- This is the outer wall of the box that carries one end of a travelling bridge on two wheels.
- Datum: the axle line, midway between the wheels. The axles are at 1,600 mm either side.
- At each axle a bearing seat is welded in: a disc of 260 mm, 23 mm thick, open downwards over 144 mm so that a wheel set enters whole from below.
- The box closes with end plates at 1,900 mm either side and a lid 300 mm above the axles. The rail's top is 250 mm below them.
- Load: 57 kN up at each seat. The two girders press down 890 mm either side of the middle, and half of their load reaches this wall.
- Hands touch its outer edges in service.
- Four a year, from 6 m plate.

The wall works as a beam on two supports. Between axle and girder the lever is 1,600 − 890 = 710 mm, so it bends with 57,000 × 710 = 40 million N mm. A plate 20 mm thick and 500 mm high has a section modulus of 833,000 mm³ and sees 49 N/mm², without help from lid or floor.

It is S355, laser-cut in one piece of 3,800 mm. It runs from 300 mm above the axles to 200 mm below, which leaves 50 mm over the rail's top.

Each opening is 260.2 mm round, so the seat drops in with 0.1 mm all round and is located before welding. The slot below is 150 mm wide, 3 mm more each side than the seat's own mouth, and never narrows the way for the bearing. Above each opening 170 mm of plate remains. The outline's edges are broken by 0.5 mm for the hands.

The part in FreeCAD (millimetres):

```python
"""End truck outer side."""

import math

import FreeCAD as App
import Part
from FreeCAD import Vector

PILOT_PLAY = 0.1
EDGE_BREAK = 0.5  # ground off the cut edges that a hand meets, before painting
TRUCK_T = 20
AXLE_BEARING = (80, 140, 40)  # BS2-2216-2RS
AXLE_SEAT_D = 260
AXLE_SEAT_MOUTH = AXLE_BEARING[1] + 4
BRIDGE_WHEEL_Y, END_TRUCK_HALF, END_TRUCK_LOW, END_TRUCK_HIGH = 1600, 1900, -200, 300


def truck_side(half, low, high, axle):
    """Flat plate on z = 0 with two round axle seats, each open to the low edge."""
    r = AXLE_SEAT_D / 2 + PILOT_PLAY
    m = (AXLE_SEAT_MOUTH + 6) / 2
    y = -math.sqrt(r**2 - m**2)  # where the mouth meets the round seat

    edges = []
    start = Vector(-half, low, 0)
    for x in (-axle, axle):
        mouth_left, mouth_right = Vector(x - m, low, 0), Vector(x + m, low, 0)
        seat_left, seat_right = Vector(x - m, y, 0), Vector(x + m, y, 0)
        edges += [
            Part.LineSegment(start, mouth_left).toShape(),
            Part.LineSegment(mouth_left, seat_left).toShape(),
            Part.Arc(seat_left, Vector(x, r, 0), seat_right).toShape(),
            Part.LineSegment(seat_right, mouth_right).toShape(),
        ]
        start = mouth_right
    for end in (Vector(half, low, 0), Vector(half, high, 0), Vector(-half, high, 0), Vector(-half, low, 0)):
        edges.append(Part.LineSegment(start, end).toShape())
        start = end

    return Part.Face(Part.Wire(edges)).extrude(Vector(0, 0, TRUCK_T))


blank = truck_side(END_TRUCK_HALF, END_TRUCK_LOW, END_TRUCK_HIGH, BRIDGE_WHEEL_Y)

# all edges of the two flat faces; the upright edges have their centres at half thickness
rims = [e for e in blank.Edges if abs(e.CenterOfMass.z - TRUCK_T / 2) > 1]
result = blank.makeChamfer(EDGE_BREAK, rims)
Part.show(result)
```
